- Carries a round 15 kg pallet on a robot and houses two rocking jaws. Datum: pallet centre, fork underside; x toward the robot, z up.
- Pallet: 148 to 150 flange above a groove 139 across and 12 high, entered along x up to 1 mm high or low.
- Root block: underside z = 18, front x = 133, 56 wide keel below; M6 at x = 139 and 154.5, y = ±36.5; 4 mm dowels at (139, ±45.5).
- Jaws plus wear strips: z = 4 to 9, swinging 6 degrees on 9 mm sleeves at (75, ±73.5). M6 screws press each sleeve onto z = 4 with 5.6 kN over 21 mm².
- Drive: rod at z = 7, 40 mm wide crosshead moving from x = 117 to 111, 12 mm spring ending at x = 80. Flat covers above and below.
- 355 N down at the pallet; chips, coolant; 200 a year.

The sleeves decide the alloy. They press on the 4 mm lip under the jaws with about 260 MPa, too close to the yield of 6061, so the fork is 7075. It is milled from plate on a carrier and hard anodised.

The mouth is 140 mm and the upper recess 151 mm, 0.5 mm a side for groove and largest flange. The ledge between them is 11.5 mm high. Ledge and underside ramp at 8 degrees toward the tips, which find the groove when the robot is 1 mm off.

The 5 mm jaw slots are sawn from outside. They stop at 76 mm radius and leave a wall under the ledge, with a window for each jaw's nose. The pivots are reamed in the same clamping as the seat.

The slots are drawn for a 125 mm saw with its axis at y = 119. An 80 mm saw cannot reach their floor: at 31.5 mm deep its axis is 8.5 mm from the tine's edge, and its 22 mm bore alone needs 11 mm. With the 125 mm saw the floor is at y = 56.5, and the arbor has 31 mm.

A through well takes the crosshead from above, and the spring ends in a flat-bottomed seat. Small holes from below let worn strip pins be driven out. One dowel hole is a slot, so the pair does not fight. The step and the end of the keel's notch are at x = 132.8, which leaves a gap of 0.2 mm to the root block. At x = 133 there would be none, and a slightly long block would keep the dowels out.

CAD program (FreeCAD, mm):

```python
"""Fork."""

import FreeCAD as App
import Part
from FreeCAD import Vector
from math import cos, radians, sin, sqrt, tan

PZ = Vector(0, 0, 1)
MZ = Vector(0, 0, -1)
SIDES = (1, -1)  # far, near
PITCH = {3: 0.5, 4: 0.7, 5: 0.8, 6: 1, 8: 1.25}
POINT = tan(radians(31))  # height of a 118 degree drill point per radius
REAM_STOCK, REAM_RUNOUT, PRESS = 0.2, 1, 0.02  # dowels are pressed into holes from an undersize reamer
SLOT_PLAY, SLOT_FIT = 0.5, 0.02  # a second dowel only keeps a piece from turning, and slides in an oblong hole: play along and across
BREAK = 0.3  # cut edges that a hand or a lead meets are broken by so much; drawn at the holes only


def polygon(points):
    """A face through points (x, y, z)."""
    corners = [Vector(*p) for p in points]
    return Part.Face(Part.makePolygon(corners + corners[:1]))


def holes(way, spots, d, depth, thread=0, reamed=False, seat=None, lead=0):
    """Like holes, drilled along one way from their spots.

    thread: tapped length; seat: counterbore's diameter and depth; lead: chamfer at the mouth.
    """
    drill = round(d - (PITCH[d] if thread else REAM_STOCK * reamed), 1)
    drilled = depth + REAM_RUNOUT * reamed
    mouth = (seat[0] if seat else d) / 2
    wall = [(0, 0), (mouth + lead, 0)] + ([(mouth, lead)] if lead else [])
    if seat:
        wall += [(r, seat[1]) for r in (mouth, d / 2)]
    if thread or reamed:
        wall += [(r, thread or depth) for r in (d / 2, drill / 2)]
    wall += [(drill / 2, drilled), (0, drilled + drill / 2 * POINT)]
    hole = polygon([(r, 0, way.z * z) for r, z in wall]).revolve(Vector(0, 0, 0), PZ, 360)
    return Part.makeCompound([hole.translated(Vector(*spot)) for spot in spots])


def mirrored(points):
    """The points (x, y, ...) and their images across y = 0."""
    return [(x, s * y, *rest) for s in SIDES for x, y, *rest in points]


def closed(half):
    """A whole outline from its half on +y."""
    return half + [(x, -y, *rest) for x, y, *rest in reversed(half)]


def circle_of(radius, count, start=0):
    return [(radius * cos(radians(start + 360 / count * k)), radius * sin(radians(start + 360 / count * k))) for k in range(count)]


def at_z(z, points):
    return [(x, y, z) for x, y in points]


BODY_H = 85
AXIS_Z = BODY_H / 2
M6_SEAT = (11, 6.5)
ROOT_L = 36
ROOT_H = 33
KEEL_W = 56
CYLINDER_Z = -27.5
PALLET_X, FORK_Z, FORK_T, FORK_W, FORK_EDGE = -169, 8, 20, 176, 0.8
MOUTH_R, RECESS_R, LEDGE_Z, LEDGE_EDGE = 70, 75.5, 11.5, 1.2  # for a pallet flange of 148 to 150 mm
TIP_X, TIP_Y, TIP_W, TIP_R, TIP_SLOPE, TINE_X = -19.5, 71.5, 3, 1.5, 25, 6.5
RAMP_X, RAMP = -8, 8  # ledge and underside thin toward the tips, and lead into the pallet's groove
SHOULDER_X, SHOULDER_Y = 92, 59
NOTCH_X, NOTCH_W, NOTCH_R = 78.5, 27, 6.5
ROOT_GAP = 0.2  # the dowels alone place the fork along x, so its walls stay clear of the root block
ROOT_X = -ROOT_L - PALLET_X - ROOT_GAP
TONGUE_Z = AXIS_Z - ROOT_H / 2 - FORK_Z
TONGUE_END, TONGUE_Y, TONGUE_TIP_Y, TONGUE_R = 163, 49.5, 46, 6.5
FORK_SCREWS = mirrored([(-30, 36.5), (-14.5, 36.5)])  # x from the robot coupling's face, which is 169 from the pallet's centre
FORK_DOWELS = mirrored([(-30, 45.5)])  # x from the same face
SLOT_Z, SLOT_H, SLOT_R = 4, 5, 76
SAW_D, SAW_Y, SAW_END = 125, 119, 101.5  # the slot's floor is what the saw sweeps; its arbor passes outside the tine
WINDOW_X = (-9, 25)
PIVOT = (75, 73.5)
PIVOT_D = 9
PIVOT_L = 10
STOP_PIN = (90, 54)  # keeps the jaw in while the crosshead is off; the piston ends both strokes
PIN_D, STRIP_PINS = 4, [(20 + 20 * k, 79) for k in range(3)]
COVER_X = 111
COVER_D = 60
COVER_T = 2
COVER_PCD = 50
COVER_SCREWS = circle_of(COVER_PCD / 2, 4, 45)
WELL_D, CHANNEL_W, SPRING_WALL_X, SPRING_BED_W, SPRING_BED_R = 43, 16, 85, 19, 3
FORK_ROD_Z = AXIS_Z + CYLINDER_Z - FORK_Z
SPRING_SEAT_D, SPRING_SEAT_L = 12.3, 5  # flat-bottomed
TAIL_ROOM = [(125, 38, 6), (117, 62, 5.5), (63, 62, 3.5), (102, 12, 0)]
UNDER_SCREWS = mirrored([(129, 24), (126.5, 49), (68, 49), (86, 22)])
FORK_OUTLINE = closed([(ROOT_X, KEEL_W / 2 + 0.5, TONGUE_R), (TONGUE_END, KEEL_W / 2 + 0.5, 2), (TONGUE_END, TONGUE_TIP_Y, 2),
                       (ROOT_X + 12, TONGUE_Y, 0), (ROOT_X, TONGUE_Y, TONGUE_R), (ROOT_X, SHOULDER_Y, 0), (SHOULDER_X, FORK_W / 2, 0),
                       (TINE_X, FORK_W / 2, 0), (TIP_X, TIP_Y + TIP_W, TIP_R), (TIP_X, TIP_Y, TIP_R), (TIP_X + 10, MOUTH_R, 20), (0, MOUTH_R, 0)])


def on_fork(points):
    return [(x - PALLET_X, y) for x, y in points]


UPPER_LIP = FORK_T - SLOT_Z - SLOT_H
FORK_TOP = dict(
    pins=holes(MZ, at_z(FORK_T, mirrored(STRIP_PINS + [STOP_PIN])), PIN_D - PRESS, UPPER_LIP + 0.6, reamed=True, lead=0.3),
    pivot_screws=holes(MZ, at_z(FORK_T, mirrored([PIVOT])), 6.6, FORK_T + 0.5),
    pivots=holes(MZ, at_z(FORK_T, mirrored([PIVOT])), PIVOT_D, UPPER_LIP + 0.6, reamed=True, seat=(11, FORK_T - SLOT_Z - PIVOT_L + 0.2), lead=BREAK),
    cover_screws=holes(MZ, [(COVER_X + x, y, TONGUE_Z) for x, y in COVER_SCREWS], 4, 10, thread=7.5),
    dowel=holes(MZ, at_z(TONGUE_Z, on_fork(FORK_DOWELS[1:])), PIN_D, TONGUE_Z + 1, reamed=True, lead=0.3))
FORK_SLOT = Vector(*at_z(TONGUE_Z, on_fork(FORK_DOWELS))[0])
FORK_UNDER = dict(
    screws=holes(PZ, at_z(0, on_fork(FORK_SCREWS)), 6.6, TONGUE_Z + 0.5, seat=M6_SEAT, lead=BREAK),
    slot_relief=holes(PZ, at_z(0, on_fork(FORK_DOWELS[:1])), PIN_D + SLOT_PLAY + 0.1, TONGUE_Z - 2 * PIN_D, lead=BREAK),
    cover_screws=holes(PZ, at_z(0, UNDER_SCREWS), 3, 8, thread=6.5),
    pin_knockouts=holes(PZ, at_z(0, mirrored(STRIP_PINS)), 2.5, SLOT_Z + 0.5, lead=BREAK))


def face_of(edges):
    return Part.Face(Part.Wire(Part.sortEdges(edges)[0]))


def rounded(corners):
    """A face through corners (x, y, radius)."""
    points = [Vector(x, y, 0) for x, y, radius in corners]
    edges, ends = [], []
    for i, corner in enumerate(points):
        radius = corners[i][2]
        start = end = corner
        if radius:
            back = (points[i - 1] - corner).normalize()
            ahead = (points[(i + 1) % len(points)] - corner).normalize()
            half = back.getAngle(ahead) / 2
            start = corner + back * (radius / tan(half))
            end = corner + ahead * (radius / tan(half))
            middle = corner + (back + ahead).normalize() * (radius / sin(half) - radius)
            edges.append(Part.Arc(start, middle, end).toShape())
        ends.append((start, end))
    for i in range(len(ends)):
        edges.append(Part.LineSegment(ends[i - 1][1], ends[i][0]).toShape())
    return face_of(edges)


def oblong(spacing, width):
    """A face with round ends, long along x, centred on the origin."""
    a, r = spacing / 2, width / 2
    return face_of([
        Part.LineSegment(Vector(-a, -r, 0), Vector(a, -r, 0)).toShape(),
        Part.Arc(Vector(a, -r, 0), Vector(a + r, 0, 0), Vector(a, r, 0)).toShape(),
        Part.LineSegment(Vector(a, r, 0), Vector(-a, r, 0)).toShape(),
        Part.Arc(Vector(-a, r, 0), Vector(-a - r, 0, 0), Vector(-a, -r, 0)).toShape()])


def across(points, half):
    """A prism through points (x, z), reaching half to each side of y = 0."""
    return polygon([(x, -half, z) for x, z in points]).extrude(Vector(0, 2 * half, 0))


def fork_plan():
    sides = [e for e in rounded(FORK_OUTLINE).Edges if e.CenterOfMass.Length > 1]  # all but the line across the mouth
    mouth = Part.Arc(Vector(0, MOUTH_R, 0), Vector(MOUTH_R, 0, 0), Vector(0, -MOUTH_R, 0)).toShape()
    return face_of(sides + [mouth])


SAW_TURN = sqrt((SLOT_R + SAW_D / 2) ** 2 - SAW_Y ** 2)


def slot_plan():
    """The sawn slot of the far tine. It leaves a wall under the ledge."""
    r = SAW_D / 2
    toward_saw = Vector(SAW_TURN, SAW_Y, 0).normalize()
    touch = toward_saw * SLOT_R
    between = (toward_saw + Vector(0, 1, 0)).normalize()
    corners = [Vector(SAW_END + r, SAW_Y, 0), Vector(TIP_X - 1, SAW_Y, 0), Vector(TIP_X - 1, SLOT_R, 0), Vector(0, SLOT_R, 0)]
    turn, end = Vector(SAW_TURN, SAW_Y - r, 0), Vector(SAW_END, SAW_Y - r, 0)
    edges = [Part.LineSegment(a, b).toShape() for a, b in zip(corners, corners[1:])]
    edges += [
        Part.Arc(corners[-1], between * SLOT_R, touch).toShape(),
        Part.Arc(touch, Vector(SAW_TURN, SAW_Y, 0) - between * r, turn).toShape(),
        Part.LineSegment(turn, end).toShape(),
        Part.Arc(end, Vector(SAW_END + r * sqrt(0.5), SAW_Y - r * sqrt(0.5), 0), corners[0]).toShape()]
    return face_of(edges)


slope = tan(radians(TIP_SLOPE))
fork = fork_plan().extrude(Vector(0, 0, FORK_T))
notch = rounded(closed([(NOTCH_X - NOTCH_W, NOTCH_W / 2, NOTCH_R), (NOTCH_X, NOTCH_W / 2, NOTCH_R)]))
fork = fork.cut(notch.extrude(Vector(0, 0, FORK_T)))

# Upper outer edges
rim = [e for e in fork.Edges if e.BoundBox.ZMin > FORK_T - 0.1 and e.Length > 20 and abs(e.CenterOfMass.y) > TIP_Y]
for edge in rim:
    a, b = [v.Point for v in edge.Vertexes]
    along = (b - a).normalize()
    start = a - along * 2
    out = along.cross(PZ) * FORK_EDGE
    up = PZ * FORK_EDGE
    bevel = polygon([start + out, start + up, start - out, start - up])
    fork = fork.cut(bevel.extrude(along * (edge.Length + 4)))

# Recess and ledge for the pallet's flange
seat = [(0, -1), (MOUTH_R + LEDGE_EDGE + 1, -1), (MOUTH_R - 1, LEDGE_EDGE + 1), (MOUTH_R - 1, LEDGE_Z - LEDGE_EDGE - 1),
        (MOUTH_R + LEDGE_EDGE, LEDGE_Z), (RECESS_R, LEDGE_Z), (RECESS_R, FORK_T - FORK_EDGE), (RECESS_R + FORK_EDGE + 1, FORK_T + 1), (0, FORK_T + 1)]
recess = polygon([(0, -r, z) for r, z in seat]).revolve(Vector(0, 0, 0), PZ, 180)
entry = polygon([(0, r, z) for r, z in seat[1:-1]] + [(0, -r, z) for r, z in seat[-2:0:-1]]).extrude(Vector(TIP_X - 1, 0, 0))
fork = fork.cut(recess.fuse(entry).removeSplitter())

# Sloped tips
fork = fork.cut(across([(0, FORK_T), (TIP_X - 1, FORK_T), (TIP_X - 1, FORK_T + (TIP_X - 1) * slope)], FORK_W))

# Ramps on the ledge and the underside
drop = (RAMP_X - TIP_X + 1) * tan(radians(RAMP))
for z, way, half in ((LEDGE_Z, -1, RECESS_R), (0, 1, FORK_W)):
    fork = fork.cut(across([(RAMP_X, z), (TIP_X - 1, z), (TIP_X - 1, z + way * drop)], half))

# Step under the root block, and the round cover's recess
step = Part.makeBox(ROOT_L, FORK_W, COVER_T, Vector(ROOT_X, -FORK_W / 2, TONGUE_Z))
cover = Part.makeCylinder(COVER_D / 2 + 0.2, COVER_T, Vector(COVER_X, 0, TONGUE_Z))
fork = fork.cut(step.fuse(cover).removeSplitter())

# Well for the crosshead, channel for the rod, bed for the closing spring
well = Part.makeCylinder(WELL_D / 2, FORK_T, Vector(COVER_X, 0, 0))
channel = Part.makeBox(WELL_D, CHANNEL_W, FORK_T, Vector(COVER_X, -CHANNEL_W / 2, 0))
bed = rounded(closed([(SPRING_WALL_X, SPRING_BED_W / 2, SPRING_BED_R), (SPRING_WALL_X + WELL_D / 2, SPRING_BED_W / 2, SPRING_BED_R)]))
fork = fork.cut(well.multiFuse([channel, bed.extrude(Vector(0, 0, FORK_T))]).removeSplitter())
fork = fork.cut(Part.makeCylinder(SPRING_SEAT_D / 2, SPRING_SEAT_L, Vector(SPRING_WALL_X - SPRING_SEAT_L, 0, FORK_ROD_Z), Vector(1, 0, 0)))

# Room under the hub in which the jaws' tails swing
fork = fork.cut(rounded(closed(TAIL_ROOM)).extrude(Vector(0, 0, SLOT_Z + SLOT_H)))

# Jaw slots, and the windows through which the noses reach the pallet
jaw_slot = slot_plan().extrude(Vector(0, 0, SLOT_H)).translated(Vector(0, 0, SLOT_Z))
window = oblong(WINDOW_X[1] - WINDOW_X[0] - SLOT_H, SLOT_H).extrude(Vector(0, 0, SLOT_R + 2 - MOUTH_R + 6))
window.Placement = App.Placement(Vector(sum(WINDOW_X) / 2, SLOT_R + 2, SLOT_Z + SLOT_H / 2), App.Rotation(Vector(1, 0, 0), 90))
jaw_slot = jaw_slot.fuse(window).removeSplitter()
fork = fork.cut(jaw_slot)
fork = fork.cut(jaw_slot.mirror(Vector(0, 0, 0), Vector(0, 1, 0)))
fork = fork.removeSplitter()

for drills in [*FORK_TOP.values(), *FORK_UNDER.values()]:
    fork = fork.cut(drills)

# A dowel's hole, milled oblong toward the other dowel, with the chamfer at its mouth
dowel_slot = oblong(SLOT_PLAY, PIN_D + SLOT_FIT).extrude(Vector(0, 0, -2 * PIN_D - 0.5))
dowel_slot.Placement = App.Placement(FORK_SLOT, App.Rotation(PZ, 90))
fork = fork.cut(dowel_slot)
fork = fork.makeChamfer(BREAK, [e for e in fork.Edges if (e.CenterOfMass - FORK_SLOT).Length < 3])

result = fork
Part.show(result)
```
